Under a printer gantry's right rear corner, this part joins two 20 mm beams and holds the lower shaft ends.

Positions (x right, y rearward) are from the motor shaft, in mm:
- Flanged bearings, 13 × 4 with flange 15 × 1: motor shaft (0, 0), 180 N; idler shaft (0, −20), 50 N.
- M5 to side beam: (32.5, −35), (32.5, −19). To rear beam: (−64.5, 11), (−49, 11).
- Motor screws M3 in 6 mm posts, which reach 1.5 below the beams: (−15.5, 15.5), (15.5, ±15.5). Key access: (−15.5, −15.5).
- 3 mm dowel: (−31, 11). Post spigot 5 × 1.5: (−63.5, −6.8).
- Wheels need 4 clear below the beams' underside.
- Lifting belts pass at x 10.5 and 19, y −27.
- Keep clear: upright beyond (22.5, −3.75); rail x 28 to 37, beyond y −10.25.
- Stop for the moving beam: y −31.5, x −8 to 3.
- 60 °C; 500 a year.

The beams want a seat at their underside, and the wheels want 4 mm more depth. So the plate is 9 thick where it meets the beams and the motor screws' posts, and 5 elsewhere. It is milled from 6061 bar in two set-ups, since 500 a year doesn't repay a casting tool, and then anodised.

Both bearing seats are cut from the inner side, so their spacing comes from one clamping. The motor's bearing is pressed into 12.99. The idler's slides into 13, with a flange recess 0.2 deeper, so that its shaft can float and the plates don't load the bearings endways.

The M5 heads sit in counterbores 5.7 deep, which leaves 3.3 of metal under them. The dowel is pressed into 2.98. With the post seats it locates the plate above more closely than clearance screws would.

Two windows let the lifting belts through, and the outer corner is notched round the upright and rail. The front edge has a flat nose as the beam's stop.

The part in CadQuery (millimetres):

```python
"""Right rear bearing plate, drawn upside down: the origin is on the motor shaft at the beams' underside, z points down, and x runs left, against the brief's."""

import math
import cadquery as cq

BEAM = 20  # T-slot profile 20 x 20, slot 6
SIDE_X = 195
REAR_Y = 200
MOTOR_X, MOTOR_Y = 162.5, 189
MOTOR_SQUARE = 31
BEARING = 13
FLANGE_THICK = 1
PITCH = 2
TEETH = 20
BELT_BACK = 0.376
PITCH_R = TEETH * PITCH / (2 * math.pi)
SMOOTH_R = BEARING / 2 + BELT_BACK
REAR_IDLER_Y = 169
TENSION_Y = REAR_IDLER_Y + PITCH_R + SMOOTH_R
PLATE, PLATE_THIN, PLATE_CHAMFER = 9, 5, 1
PAD = PLATE - PLATE_THIN
NOOK, PAD_NOOK, LEAD_IN, MOUTH = 2, 3.5, 0.3, 0.6
M3_CLEAR = 3.4
M5_CLEAR = 5.5
BEAM_BORE, BEAM_BORE_DEEP = 9, 5.7
MOTOR_BORE, MOTOR_BORE_DEEP = 6, 1.3
IDLER_SEAT, TIP_SEAT = 13, 12.99  # for an F695: 13 H7 where it comes on its shaft, 13 N7 where it stays in the plate and the shaft slides in
FLANGE_SEAT, IDLER_FLOAT = 15.2, 0.2  # an idler shaft floats so far each way, so that the plates don't load its bearings
SOCKET, SOCKET_DEEP = 5.05, 1.6
POST_SEAT, POST_SEAT_DEEP = 6.1, 1.5
DOWEL_PRESS = 2.98
PAD_X = 173
CORNER_Y, CORNER_SCREWS = 162, 16  # middle and pitch of the two screws in a side beam
CORNER_IN, CORNER_OUT = 146.5, 178  # ends of the seat on a side beam
Z_RAIL_X, Z_POST = 189, 184.5  # the notch for the printer's Z rail and upright
NOSE_Y = 157.5
REAR_SCREWS_X, DOWEL_X, ARM_X, ARM_Y = (98, 113.5), 131.5, 91.5, 171
EDGE = 0.2
THRUST_X = 99


def own(points):
    """Points in the frame's x and y, as the plate has them."""
    return [(MOTOR_X - x, y - MOTOR_Y, *rest) for x, y, *rest in points]


def rounded(corners, height):
    """A prism on z = 0 from the frame's corners (x, y), or (x, y, radius) where they are round."""
    corners = own(corners)
    body = cq.Workplane("XY").polyline([c[:2] for c in corners]).close().extrude(height)
    for x, y, radius in (c for c in corners if len(c) > 2):
        body = body.edges(cq.selectors.NearestToPointSelector((x, y, height / 2))).fillet(radius)
    return body


def box_corners(x0, y0, x1, y1, radius):
    return [(x0, y0, radius), (x1, y0, radius), (x1, y1, radius), (x0, y1, radius)]


def square(along, across):
    return [(i * along / 2, j * across / 2) for i in (-1, 1) for j in (-1, 1)]


def from_top(body, points):
    """Places for holes that go down from z = PLATE."""
    return body.copyWorkplane(cq.Workplane("XY", origin=(0, 0, PLATE))).pushPoints(own(points))


def from_below(body, points, z):
    """Places for holes that go up from z."""
    plane = cq.Plane(origin=(0, 0, z), xDir=(1, 0, 0), normal=(0, 0, -1))
    return body.copyWorkplane(cq.Workplane(plane)).pushPoints([(x, -y) for x, y in own(points)])


OUTSIDE_X = SIDE_X + BEAM / 2
MOTOR_HOLES = [(MOTOR_X + x, MOTOR_Y + y) for x, y in square(MOTOR_SQUARE, MOTOR_SQUARE)]
SHORT_SCREW, REAR_POSTS = MOTOR_HOLES[0], MOTOR_HOLES[1:]  # the rear belts pass where a fourth post would stand
CORNER_HOLES = [(SIDE_X, CORNER_Y + k * CORNER_SCREWS / 2) for k in (-1, 1)]
REAR_HOLES = [(x, REAR_Y) for x in REAR_SCREWS_X]
Z_WINDOWS = [box_corners(PAD_X - 2, 155.5, PAD_X + 2, 168.5, 1.8), box_corners(178, 155.5, 185, 168.5, 1.8)]  # ways for the printer's Z belt
SEAT = [(Z_POST - 0.5, Z_POST, NOOK), (Z_RAIL_X, Z_POST), (Z_RAIL_X, CORNER_OUT, 3), (OUTSIDE_X, CORNER_OUT), (OUTSIDE_X, CORNER_IN + 3), (OUTSIDE_X - 3, CORNER_IN)]
MOTOR_FAR = MOTOR_Y + 20.5
OUTLINE = [
    (ARM_X, ARM_Y + 5), (ARM_X, MOTOR_FAR - 5), (ARM_X + 5, MOTOR_FAR), (180, MOTOR_FAR), (184, MOTOR_FAR - 4), *SEAT, (181.5, CORNER_IN), (176.5, 151.5, NOOK), (171.5, 151.5),
    (165.5, NOSE_Y, NOOK), (154.5, NOSE_Y), (141, ARM_Y, NOOK), (ARM_X + 5, ARM_Y)]
# where it is thinned, beside the pad that rests on the beams
THINNED = [(85, 140), (PAD_X, 140), (PAD_X, REAR_Y, PAD_NOOK), (151, REAR_Y, PAD_NOOK), (141, REAR_Y - BEAM / 2), (85, REAR_Y - BEAM / 2)]

part = rounded(OUTLINE, PLATE).faces(">Z").edges().chamfer(PLATE_CHAMFER)
part = part.cut(rounded(THINNED, PAD))
for window in Z_WINDOWS:
    part = part.cut(rounded(window, PLATE))

# bearing seats: place, bore, and depth of the flange's recess
for place, seat, recess in (
        ((MOTOR_X, REAR_IDLER_Y), IDLER_SEAT, FLANGE_THICK + IDLER_FLOAT),
        ((MOTOR_X, MOTOR_Y), TIP_SEAT, FLANGE_THICK)):
    part = from_below(part, [place], PAD).hole(FLANGE_SEAT, recess)
    part = from_below(part, [place], PAD + recess).cskHole(seat, seat + 2 * LEAD_IN, 90)
    part = from_top(part, [place]).cskHole(seat, seat + 2 * MOUTH, 90)

part = from_top(part, CORNER_HOLES + REAR_HOLES).cboreHole(M5_CLEAR, BEAM_BORE, BEAM_BORE_DEEP)
part = from_top(part, [SHORT_SCREW]).hole(M3_CLEAR)
part = from_top(part, REAR_POSTS).cboreHole(M3_CLEAR, MOTOR_BORE, MOTOR_BORE_DEEP)

# socket for a spigot of 5
socket = (THRUST_X, TENSION_Y)
part = from_below(part, [socket], PAD).hole(SOCKET, SOCKET_DEEP)
part = part.edges(cq.selectors.NearestToPointSelector((*own([socket])[0], PAD))).chamfer(LEAD_IN)

part = from_below(part, REAR_POSTS, 0).cskHole(POST_SEAT, POST_SEAT + 2 * EDGE, 90, POST_SEAT_DEEP)
part = from_below(part, [(DOWEL_X, REAR_Y)], 0).cskHole(DOWEL_PRESS, DOWEL_PRESS + 2 * LEAD_IN, 90)

result = part
```
